A guide link keeps the lid of a baking machine at the right tilt as it lifts. This fitting joins the link to one rear corner of the lid. One is needed per machine, ten a year.

Datum: top of the lid's pad, z = 0; x rearward from the mould's parting plane; y outward from the machine's middle.

- The pad reaches from x 42 to 72 and from y 54.5 to 87.5.
- M4 screws come up through the lid at (52, 60) and (56, 82).
- The link is 10 mm thick, between y 66 and 76. It swings on a 6 × 16 shoulder screw with an M5 thread, at x 60, z 43.
- Up to 200 N along the link, which is nearly level with the lid shut.
- The lid is at 210 °C; the link's bush should stay cooler.

The eye stands 43 mm above its seat, so tipping is the main load. With 200 N at the eye the moment is 8.6 N m. Tipping about the pad's front edge, 10 and 14 mm from the screws, the harder-worked M4 sees about 410 N, well within what a tightened M4 holds.

I mill it from 6061. Both sides are profiled with the eye's bores in line, and the fork is slotted last. The slot is 11 mm wide for the 10 mm link and leaves a cheek of 11 mm on either side. The outer cheek is counterbored for the shoulder screw's head and supports its shank; the inner one carries the M5 thread.

A window under the eye leaves two legs between the 6 mm foot and the boss. That narrows the heat's way from lid to bush and saves weight. The screws thread into the foot from below, so no heads stand in the fork.

The model, in CadQuery:

```python
"""Near clevis. x and z are the brief's; y is negative here, so outward is -y."""

import math
import cadquery as cq

SIDES = (-1, 1)  # near, far
LEAD_IN = 0.3
UPPER_EYE = (60, 365)
LINK_Y = 66
LINK_T = 10
EYE_D = 6
FORK_IN, FORK_OUT, SHOULDER_L, SHOULDER_HEAD = LINK_Y - 0.5, LINK_Y + LINK_T + 0.5, 16, 10.5
MOULD_TOP = 304
MOULD_W = 175
MOULD_REAR = 72
EDGE = MOULD_W / 2
PAD_T = 18
PAD_X = 42
PAD_Y = 54.5
CLEVIS_R, CLEVIS_BASE, CLEVIS_KNEE, CLEVIS_EDGE, CLEVIS_BOSS, CLEVIS_CORNER = 10, 6, 28, 2, 9, 2.1
CLEVIS_SCREWS = [(x, s * y) for s in SIDES for x, y in ((52, 60), (56, 82))]  # for both sides of the lid; this part takes the two at negative y
CLEVIS_EYE = (UPPER_EYE[0], UPPER_EYE[1] - MOULD_TOP - PAD_T)


def make_near_clevis():
    x, z = CLEVIS_EYE
    inner = cq.Workplane("XZ", origin=(0, -PAD_Y, 0))
    outer = cq.Workplane("XZ", origin=(0, -EDGE, 0))
    base = cq.Workplane("XY", origin=(0, 0, CLEVIS_BASE))

    # it runs up beside the boss of the eye
    front, rear, knee = PAD_X + 4, MOULD_REAR - 4, CLEVIS_KNEE - 1
    slope = math.atan2(z - knee, x - 7 - front)
    run = math.sqrt(CLEVIS_BOSS**2 - (7 * math.sin(slope)) ** 2) - 7 * math.cos(slope)
    boss_front = (x - 7 - run * math.cos(slope), z - run * math.sin(slope))
    boss_rear = (rear, z - math.sqrt(CLEVIS_BOSS**2 - (rear - x) ** 2))
    window = (
        cq.Workplane("XZ")
        .moveTo(front, CLEVIS_BASE)
        .lineTo(rear, CLEVIS_BASE)
        .lineTo(*boss_rear)
        .threePointArc((x, z - CLEVIS_BOSS), boss_front)
        .lineTo(front, knee)
        .close()
        .extrude(MOULD_W)
        .edges("|Y").filter(lambda e: abs(e.Center().z - knee) > 0.01).fillet(CLEVIS_CORNER)
        .edges("|Y").edges(cq.selectors.NearestToPointSelector((front, -EDGE, knee))).fillet(6)
    )

    fork = cq.Workplane("XY").box(60, FORK_OUT - FORK_IN, 60, centered=(True, True, False)).translate((x, -(FORK_IN + FORK_OUT) / 2, CLEVIS_BASE))

    return (
        inner.polyline([(PAD_X, 0), (MOULD_REAR, 0), (MOULD_REAR, z + CLEVIS_R), (x - 6, z + CLEVIS_R), (PAD_X, CLEVIS_KNEE)])
        .close()
        .extrude(EDGE - PAD_Y)
        .edges("|Y").edges("not <Z").fillet(CLEVIS_R)
        .faces("<Y").edges("not <Z").fillet(CLEVIS_EDGE)
        .cut(window)
        .cut(fork)
        # the eye, with the lead-in of its seat
        .copyWorkplane(outer)
        .pushPoints([CLEVIS_EYE])
        .cboreHole(EYE_D, SHOULDER_HEAD, EDGE - FORK_IN - SHOULDER_L, EDGE - FORK_IN)
        .faces("<Y").edges(cq.selectors.NearestToPointSelector((x, -EDGE, z))).chamfer(LEAD_IN)
        .copyWorkplane(outer)
        .pushPoints([CLEVIS_EYE])
        .hole(5, EDGE - PAD_Y)
        .copyWorkplane(base)
        .pushPoints([(a, b) for a, b in CLEVIS_SCREWS if b < 0])
        .hole(4, CLEVIS_BASE)
    )


result = make_near_clevis()
```
